- A seat between a small camera and the wall of its cage, one on each side. It turns with the camera when the tilt is set by hand, and friction then holds the angle.
- The walls' inner faces are 22 mm apart and the camera is 20 mm wide. It must slide in without force.
- For a 19 mm camera, a 0.5 mm packing piece goes between this part and the wall.
- An M2 screw on the tilt axis passes through wall and part into the camera. With no camera fitted, the screw and this part must stay on the wall.
- The wall is 2 mm thick. It has two opposite arc slots, 3.5 mm wide on a 6.6 mm radius, whose ends limit the tilt. This part may not stand out beyond the wall.
- Needed: 6,000 a year.

Two inserts share the 2 mm left beside a 20 mm camera, less 0.1 mm of play, so each is 0.95 mm thick. TPU clings to the camera, and moulding suits a small piece with pegs at 6,000 a year.

The face toward the camera is a full 17.2 mm disc. The other side bears on a boss 0.15 mm high, whose face is only 5.2 mm wide. Friction there acts on a short radius, so the insert slips at the wall before it slips on the camera.

Two 3.2 mm pegs run in the arc slots and stop the tilt. They are 1.9 mm long: they stay inside the 2 mm wall, and still reach 1.4 mm into it past the packing piece. They are hollow, with 0.8 mm walls close to the disc's own thickness. The centre hole is 1.7 mm, so it pinches the M2 screw and keeps the seat together without a camera. The piece is the same either way round, so one mould serves both sides.

CAD program (OpenSCAD, mm):

```openscad
// Camera insert. A soft washer that tilts with the camera, the same either way round. Its pegs point to -z.

$fn = 96;
eps = 0.01;

DRAFT = 1;  // for the moulds
GRIP_DRAFT = 0.5;
LEAD_IN = 0.3;
CAGE_W = 26;
CHEEK_NOSE_T = 2;
BAR_L = CAGE_W - 2 * CHEEK_NOSE_T;
WIDE_CAMERA_W = 20;
CAMERA_PLAY = 0.1;  // either slides in; its screws then draw the plates on to it
INSERT_D = 17.2;
INSERT_T = (BAR_L - WIDE_CAMERA_W - CAMERA_PLAY) / 2;
BOSS_D = 5.5;  // the insert slides on this small face, and its whole other face clings to the camera
BOSS_H = 0.15;
PINCH_D = 1.7;  // the insert's hole pinches the screw, which keeps it on the plate
PEG_R = 6.6;  // its hollow pegs run in arc slots of the plate, whose ends stop the tilt
PEG_D = 3.2;
PEG_L = 1.9;
PEG_WALL = 0.8;

// The washer with its boss and pinching hole
module washer() {
    rotate_extrude()
        polygon([
            [PINCH_D / 2, 0],
            [BOSS_D / 2 - BOSS_H, 0],
            [BOSS_D / 2, BOSS_H],
            [INSERT_D / 2 - (INSERT_T - BOSS_H) * tan(DRAFT), BOSS_H],
            [INSERT_D / 2, INSERT_T],
            [PINCH_D / 2 - INSERT_T * tan(DRAFT), INSERT_T]
        ]);
}

// A solid peg, rooted in the washer
module peg() {
    tip_r = PEG_D / 2 - (BOSS_H + PEG_L) * tan(GRIP_DRAFT);
    rotate_extrude()
        polygon([
            [0, -PEG_L],
            [tip_r - LEAD_IN, -PEG_L],
            [tip_r + LEAD_IN * tan(GRIP_DRAFT), LEAD_IN - PEG_L],
            [PEG_D / 2, BOSS_H],
            [PEG_D / 2, BOSS_H + eps],
            [0, BOSS_H + eps]
        ]);
}

// The hollow of a peg, open at its tip
module peg_hole() {
    r = PEG_D / 2 - PEG_WALL;
    translate([0, 0, -PEG_L - eps])
        cylinder(
            h = PEG_L + BOSS_H + eps,
            r1 = r + eps * tan(DRAFT),
            r2 = r - (PEG_L + BOSS_H) * tan(DRAFT)
        );
}

difference() {
    union() {
        washer();
        for (x = [-PEG_R, PEG_R])
            translate([x, 0, 0]) peg();
    }
    for (x = [-PEG_R, PEG_R])
        translate([x, 0, 0]) peg_hole();
}
```
